Design the fixed support for an energy chain inside a machine cabinet. Take the cabinet's floor plate as height 0, x from the chain's centreline, and y backward from the plane the chain bears on. The end link has two M5 inserts at x ±18, height 461. A cable clamp takes an M4 screw at x 14, height 499. In the floor are two M8 threads at x ±18, y 46. The moving chain may pull with 50 N in any direction. A separate 4 mm rib, up to 50 mm deep at its foot, can be added behind. The cabinet is dry, and 200 are needed a year.

This is a tall, lightly loaded bracket, so it is one strip of 4 mm S235, laser-cut and bent once. The strip is 68 mm wide and 515 mm high. That leaves 16 mm from each screw's centre to the edge.

The foot turns backward, away from the chain, with a 5 mm inner radius and 50 mm of flat. Its two 9 mm holes lie behind the strip, where a long key reaches them from above. The chain's screws get 5.5 mm holes, and the clamp's M4 thread is cut in the sheet.

Alone, the strip would be too soft. 50 N at 461 mm gives 127 MPa and moves the chain's end by about 21 mm. The back is therefore left plain along its middle for the rib.

CAD program (CadQuery, mm):

```python
"""Chain post, placed as in the machine: the floor is z = 65, the chain's centreline x = 445 and the plane the chain bears on y = 8."""

import cadquery as cq

CLEAR = {3: 3.4, 4: 4.5, 5: 5.5, 6: 6.6, 8: 9, 10: 11, 12: 13.5}
FLOOR_Z = 65
CHAIN_X = 195
CHAIN_R = 125
CHAIN_Y = 8
CHAIN_ENDS = ((CHAIN_X, 290), (CHAIN_X + 2 * CHAIN_R, 540))
LUG_T = 4
CHAIN_FOOT = 50
CLIP_EAR = 14

CHAIN_POST_SCREWS = [(CHAIN_ENDS[1][0] + dx, CHAIN_Y + CHAIN_FOOT - 4) for dx in (-18, 18)]


def chain_screws(end):
    """x, z of the two screws in an end link, and of the cable clamp's above it."""
    x, z = end
    return [(x - 18, z - 14), (x + 18, z - 14)], (x + CLIP_EAR, z + 24)


CHAIN_PLANE = cq.Workplane("XZ", origin=(0, CHAIN_Y, 0))

(x, z), foot = CHAIN_ENDS[1], FLOOR_Z + LUG_T + 5
bend_y = CHAIN_Y + LUG_T + 5
pair, clamp = chain_screws(CHAIN_ENDS[1])

post = (
    cq.Workplane("YZ", origin=(x, 0, 0))
    .moveTo(CHAIN_Y, z + 40)
    .lineTo(CHAIN_Y, foot)
    .tangentArcPoint((bend_y, FLOOR_Z), relative=False)
    .lineTo(bend_y + CHAIN_FOOT, FLOOR_Z)
    .lineTo(bend_y + CHAIN_FOOT, FLOOR_Z + LUG_T)
    .lineTo(bend_y, FLOOR_Z + LUG_T)
    .tangentArcPoint((CHAIN_Y + LUG_T, foot), relative=False)
    .lineTo(CHAIN_Y + LUG_T, z + 40)
    .close()
    .extrude(34, both=True)
    .edges("|Y and >Z")
    .fillet(5)
    .copyWorkplane(CHAIN_PLANE)
    .pushPoints(pair)
    .hole(CLEAR[5], LUG_T)
    .copyWorkplane(CHAIN_PLANE)
    .pushPoints([clamp])
    .hole(4, LUG_T)
    .copyWorkplane(cq.Workplane("XY", origin=(0, 0, FLOOR_Z + LUG_T)))
    .pushPoints(CHAIN_POST_SCREWS)
    .hole(CLEAR[8], LUG_T)
)

result = post
```
